- Carries the fixed point on which work turns in a cutter grinder, at up to 600 rpm.
- Datum: front end of a flat seat, 39.5 mm long. The work's axis runs 9.5 mm above the seat, and the sharp apex of the point's cone stands 38.5 mm in front of it.
- Along the seat, under the work's axis, runs a tongue 9.98 mm wide and 2.5 mm high. It has two M6 threads, 5.5 and 30 mm behind the datum.
- The point is a bought carbide tip, 8 mm in diameter, with a 60° cone. Centre holes are up to 7 mm across.
- Load: 150 N across the point in any direction, 120 N along it.
- The wheel passes close by: stay within 15 mm of the work's axis.
- It comes off for regrinding and must return to the same line.
- 150 a year, in abrasive dust.

This is a round body with a flat sole: 26 mm in diameter and, with the tip, 76 mm long to the cone's apex. It stays 2 mm inside the wheel's limit. It is turned, then milled. 20MnCr5 is case-hardened for wear, but the nose is kept soft, because the tip is silver-brazed there. Its socket is 8.1 mm wide and 8 mm deep, with room for the braze. Tip and body are then ground as one 60° cone, from the sole.

The sole lies 9.5 mm under the axis. A 10 mm groove fits the tongue with 0.02 mm of play, so the centre returns to its line. The groove is 3.5 mm deep and clears the tongue's top by 1 mm, so the sole does the seating.

Two counterbores, 12 mm wide and 14.5 mm deep, sink the M6 heads and leave 4.5 mm of steel over the groove. An upward load puts about 150 × 76 / 32 = 360 N on the front screw, which is little for M6.

CAD program (CadQuery, mm):

```python
"""Centre: origin on the work's axis in the rear face, 37.5 mm behind the datum and 9.5 mm above the seat; x runs to the point, z up from the seat."""

from math import radians, tan
import cadquery as cq

CLEAR = {4: 4.5, 5: 5.5, 6: 6.6, 8: 9, 10: 11, 12: 13.5}
ROOT_R = 0.8  # in the grooves of hardened pieces
SEAT_Z = 14
TONGUE_W = 10
GROOVE_H = 3.5
CENTRE_D, CENTRE_L, POINT_ANGLE = 26, 76, 60
CENTRE_Z = 23.5
CENTRE_HOLES, CENTRE_SINK = (7.5, 32), (12, 14.5)
SOLE_Z = SEAT_Z - CENTRE_Z
TIP_D = 8
TIP_LAND = 0.3
TIP_SOCKET = (TIP_D + 0.1, 8)  # with room for the braze
POINT_SLOPE = tan(radians(POINT_ANGLE / 2))
CONE_X = CENTRE_L - CENTRE_D / 2 / POINT_SLOPE
NOSE_X = CENTRE_L - (TIP_D / 2 + TIP_LAND) / POINT_SLOPE

below_sole = (
    cq.Workplane("YZ", origin=(0, 0, SOLE_Z - CENTRE_D / 2))
    .rect(2 * CENTRE_D, CENTRE_D)
    .extrude(CENTRE_L)
)
groove = (
    cq.Workplane("YZ", origin=(0, 0, SOLE_Z))
    .rect(TONGUE_W, 2 * GROOVE_H)
    .extrude(CENTRE_L)
    .edges("|X")
    .fillet(ROOT_R)
)

centre = (
    cq.Workplane("XY")
    .polyline([(0, 0), (NOSE_X, 0), (NOSE_X, TIP_D / 2 + TIP_LAND), (CONE_X, CENTRE_D / 2), (0, CENTRE_D / 2)])
    .close()
    .revolve(360, (0, 0, 0), (1, 0, 0))
    .cut(below_sole)
    .cut(groove)
)
centre = (
    centre.copyWorkplane(cq.Workplane("XY", origin=(0, 0, CENTRE_D / 2)))
    .pushPoints([(x, 0) for x in CENTRE_HOLES])
    .cboreHole(CLEAR[6], *CENTRE_SINK, depth=CENTRE_D)
)
centre = (
    centre.faces("|Z")
    .faces(">Z")
    .edges(cq.selectors.RadiusNthSelector(-1))
    .fillet(ROOT_R)
)
centre = (
    centre.copyWorkplane(cq.Workplane("YZ", origin=(NOSE_X, 0, 0)))
    .pushPoints([(0, 0)])
    .hole(*TIP_SOCKET)
)

result = centre
```
